- Vertical output shaft of a small robot's gearbox; drives the wheel axle below through a bevel gear, inside a carrier that can swing round it.
- Heights above the floor.
- Output gear: bore 2.95 mm, height 39.6 to 43.4, fitted from above.
- Bevel gear: bore 2.95 mm, height 17 to 22.5, fitted last, from below. Its height sets the mesh.
- Both gears' bores have a 0.3 mm lead-in at the end that goes on first.
- Upper bearing: bore 3.2 mm, height 43.5 to 45.3.
- Carrier: bore 4.2 mm from 22.7 to 25.5, then widening to 4.6 mm near its top at 39.2.
- The axle below reaches up to height 16.3.
- Torque 41 N mm, peak 130, at 79 rpm. The robot's weight goes elsewhere, but the wheels hang on this shaft when it is lifted.
- 200,000 a year.

The two gears go on from opposite ends and must stop at exact heights. A thick middle with two thinner ends gives both a shoulder, without clips or gauging.

The middle is 4 mm in diameter, from height 22.5 to 39.6. It runs in the carrier's foot with 0.2 mm of play and is free above. Both ends are 3 mm. The upper one passes through the output gear into its bearing; the lower one ends flush with the bevel gear, 0.7 mm above the axle.

The ends set the strength, in the grooves of their knurls: 16 x 130/(π x 2.85³) = 29 MPa at peak, little for steel. The plastic hubs are the weaker side. Plain ends would be only 0.05 mm thicker than the bores, a grip that creep of the plastic can loosen. So the ends are knurled under both gears, 3.15 mm across the ridges and 2.85 mm across the grooves, and the ridges are 0.2 mm thicker than the bores. That grip also carries the hanging wheels. The straight knurls run from height 17.5 to 22 and from 40 to 43, clear of the upper bearing.

The shaft is cold headed from 4 mm wire, with both ends extruded to 3 mm. This makes the shoulders without chips and at a low price for 200,000 pieces. The knurls are rolled on afterwards. Cones of 0.2 mm at the shoulders fit the gears' lead-ins.

CAD program (CadQuery, mm):

```python
"""Swivel shaft."""

import cadquery as cq

WALL = 1.8
LEAD = 0.3
SHAFT_D = 3
STEM_D = 4
BOX_TOP = 45.3
LEVELS = (33.5, 36.7, 39.9)
OUTPUT_LOW = LEVELS[2] - 0.3
WHEEL_D = 28
AXLE_Z = WHEEL_D / 2
CARRIER_Z = 24.5
SHAFT_LOW = 17
KNURL_D, KNURL_ROOT, KNURL_RIDGES = 3.15, 2.85, 24  # across the ridges and across the grooves


def turned(points):
    """Revolves a section (radius, height) about the Z axis."""
    return cq.Workplane("XZ").polyline(points).close().revolve(360, (0, 0), (0, 1))


SWIVEL_BACK = CARRIER_Z - WALL - AXLE_Z - 0.2


def shaft_section(d, z0, z1):
    return [(0, z0), (d / 2 - LEAD, z0), (d / 2, z0 + LEAD), (d / 2, z1 - LEAD), (d / 2 - LEAD, z1), (0, z1)]


def stepped(section, d, z0, z1):
    """A shaft's section with a collar of diameter d; its roots lie within the lead-ins of the hubs that stop on it."""
    r, k = max(p[0] for p in section), sum(p[1] < z0 for p in section)
    return [*section[:k], (r, z0 - 0.2), (r + 0.2, z0), (d / 2, z0), (d / 2, z1), (r + 0.2, z1), (r, z1 + 0.2), *section[k:]]


SWIVEL_SHAFT = stepped(shaft_section(SHAFT_D, SHAFT_LOW, BOX_TOP), STEM_D, AXLE_Z + SWIVEL_BACK, OUTPUT_LOW)
KNURLS = [(SHAFT_LOW + 0.5, AXLE_Z + SWIVEL_BACK - 0.5), (OUTPUT_LOW + 0.4, OUTPUT_LOW + 3.4)]  # within the gears' bores

result = turned(SWIVEL_SHAFT)
# Straight knurls grip the gears; squares that stand on a corner cut their grooves
for z0, z1 in KNURLS:
    grooves = (
        cq.Workplane("XY", origin=(0, 0, z0))
        .polarArray(KNURL_ROOT / 2 + 0.198, 0, 360, KNURL_RIDGES)
        .polygon(4, 0.28 * 2**0.5)
        .extrude(z1 - z0)
    )
    result = result.union(turned(shaft_section(KNURL_D, z0, z1))).cut(grooves)
```
